I need the friction disc for a holding brake on a motor shaft. With the power off, a steel ring, 25.6 mm inside and 36 mm outside, presses it with 19 N against a flat steel plate. It must then hold at least 0.1 N m. With the power on, it spins freely at up to 5,000 rpm.

The disc rides on a 15 mm shaft with two flats, 13.6 mm apart, and must slide along them. It may rock on them by 0.7 degrees in all. Between the plate and the lifted ring there is 1.15 mm, and 0.15 mm of that must remain as running clearance. Guide sleeves, 3.8 mm thick, stand round it on a 40 mm circle. The space is dry. Yearly need: 2,000.

The clearance fixes the thickness at 1.0 mm, so thickness is one size to control; the width of the bore across its flats is the other. I take phenolic friction laminate, face it on both sides and rout the outline. It needs no backing plate, and it is light enough to float on the shaft.

The outside is 35 mm, 0.6 mm clear of the sleeves. The ring then rubs from 12.8 to 17.5 mm radius, a mean of 15.2. With friction of 0.3 on both faces, that holds 19 × 2 × 0.3 × 15.2 = 173 N mm, or 0.17 N m; at 0.2 it is still 0.12.

The bore is 13.63 mm across its flats. That 0.03 mm of play lets it slide, and lets it rock 0.03 / 3.17 rad, about 0.54 degrees. The limit of 0.7 degrees is reached at 0.039 mm, and routing alone does not hold that. So the router leaves 0.1 mm on each flat, a light finishing cut takes it off, and a gauge checks the bore: 13.61 mm must go in, 13.635 mm must not. Its corners have a 1.2 mm radius that a cutter can make. Six 3 mm holes lie on a 21 mm circle, inside the ring's track.

The part in build123d (millimetres):

```python
"""Brake disc."""

from math import cos, radians, sin
from build123d import *

def around(count, first=0):
    return [first + 360 * k / count for k in range(count)]


def polar(radius, angles):
    return [(radius * cos(radians(a)), radius * sin(radians(a))) for a in angles]


disc_d = 35
disc_t = 1
disc_play = 0.03  # over the flats: the disc can rock about 0.54 degrees in all
disc_hole_d = 3
disc_holes = polar(10.5, around(6))
shaft_d = 15  # motor shaft
flats_af = 13.6


def disc_outline():
    with BuildSketch() as bore:
        Circle(shaft_d / 2 + 0.15)
        Rectangle(disc_d, flats_af + disc_play, mode=Mode.INTERSECT)
        fillet(bore.vertices().filter_by(lambda v: abs(v.Y) > 1), 1.2)
    with BuildSketch() as sketch:
        Circle(disc_d / 2)
        add(bore.sketch, mode=Mode.SUBTRACT)
        with Locations(*disc_holes):
            Circle(disc_hole_d / 2, mode=Mode.SUBTRACT)
    return sketch.sketch


with BuildPart() as disc:
    extrude(disc_outline(), disc_t, dir=(0, 0, 1))

result = disc.part
```
